- Holds the inlet guides of a tow crimper at tow level, behind the rolls.
- Datum: top of the machine base, z = 0; middle of the tow, x = 0; y from the roll axes toward the inlet.
- Tow level: z = 60. The guides are 20 mm high and centred on it, with a 2 mm sheet guard under them.
- Four M6 screws come down through guides and guard into the base, at x ±28, y 92 and 104.
- Each guide is located by two 5 mm dowels, at x 17, y 91 and x 28, y 114, mirrored for the other.
- Base dowels: 5 mm, standing 6 mm out, at x ±20, y 116.
- Room: the base opens in front of y 80; pivot stands begin at x ±72.5.
- Light side load from the tow; constant wet.
- 40 a year.

The tow must meet the nip on centre, so height and location matter here and strength hardly does. Level 60, less half a guide and the guard, leaves a block 48 mm high.

It is milled from solid C45 and nickel plated. At this size a solid block costs less work than a welded bracket and stays square.

The plan is 70 x 36 mm, from y 86 to 122. It surrounds all the screws and dowels and stays on solid base. The four M6 holes go straight through, so one set of long screws clamps guards, guides and block together.

The upper dowel holes are reamed 0.02 mm under size and keep their pins when a guide is taken off. Both holes of a guide are round, so they are reamed together with the block's, with the guide screwed on, and each guide is marked for its place. Underneath, one hole is round and the other a slot pointing at it, so the block drops onto any base.

CAD program (FreeCAD, mm):

```python
"""Inlet block."""

import FreeCAD as App
import Part
from FreeCAD import Vector

CLEAR = {4: 4.5, 5: 5.5, 6: 6.6, 8: 9, 10: 11}  # ISO 273 medium
POINT = 0.3  # a drill's point, in diameters
SLIP = 0.02
DOWEL_D = 5
PIN_GRIP = 0.02
DOWEL_DEPTH = 7  # each dowel sits 6 deep
DOWEL_SLOT = 1  # of two blind dowel holes one is a slot, this much longer than wide
ROLL_D = 120
INLET_W, INLET_Y = 70, (86, 122)
INLET_GUIDE_H = 20
INLET_SCREW_X, INLET_SCREW_Y = 28, (92, 104)
INLET_DOWELS = ((17, 91), (28, 114))  # locate each guide on the block
BLOCK_DOWEL_X, BLOCK_DOWEL_Y = 20, 116  # and the block on the base
GUARD_T = 2
INLET_H = (ROLL_D - INLET_GUIDE_H) / 2 - GUARD_T
UP, DOWN = Vector(0, 0, 1), Vector(0, 0, -1)
SIDES = (-1, 1)


def drill(places, way, d, depth, point=False):
    tools = []
    for p in places:
        tool = Part.makeCylinder(d / 2, depth, p, way)
        if point:
            tool = tool.fuse(Part.makeCone(d / 2, 0, POINT * d, p + way * depth, way))
        tools.append(tool)
    return tools


def dowel_holes(places, way, grip=0):
    """For the guides' 5 x 20 dowels, which stand 14 out."""
    return drill(places, way, DOWEL_D - grip, DOWEL_DEPTH, point=True)


def dowel_pair(places, way, d=DOWEL_D, depth=DOWEL_DEPTH):
    """A slot and a hole for two dowels that stand in another piece; the slot points at the hole, and takes up the error of their distance."""
    slot, hole = places
    r = (d + SLIP) / 2
    along = (hole - slot).normalize()
    across = way.cross(along) * r
    a = slot - along * (DOWEL_SLOT / 2)
    b = slot + along * (DOWEL_SLOT / 2)
    wire = Part.Wire([
        Part.LineSegment(a - across, b - across).toShape(),
        Part.Arc(b - across, b + along * r, b + across).toShape(),
        Part.LineSegment(b + across, a + across).toShape(),
        Part.Arc(a + across, a - along * r, a - across).toShape(),
    ])
    return drill([hole], way, d, depth, point=True) + [Part.Face(wire).extrude(way * depth)]


block = Part.makeBox(INLET_W, INLET_Y[1] - INLET_Y[0], INLET_H, Vector(-INLET_W / 2, INLET_Y[0], 0))
holes = drill([Vector(side * INLET_SCREW_X, y, 0) for side in SIDES for y in INLET_SCREW_Y], UP, CLEAR[6], INLET_H)
holes += dowel_holes([Vector(side * x, y, INLET_H) for side in SIDES for x, y in INLET_DOWELS], DOWN, PIN_GRIP)
holes += dowel_pair([Vector(side * BLOCK_DOWEL_X, BLOCK_DOWEL_Y, 0) for side in SIDES], UP)

result = block.cut(holes).removeSplitter()
Part.show(result)
```
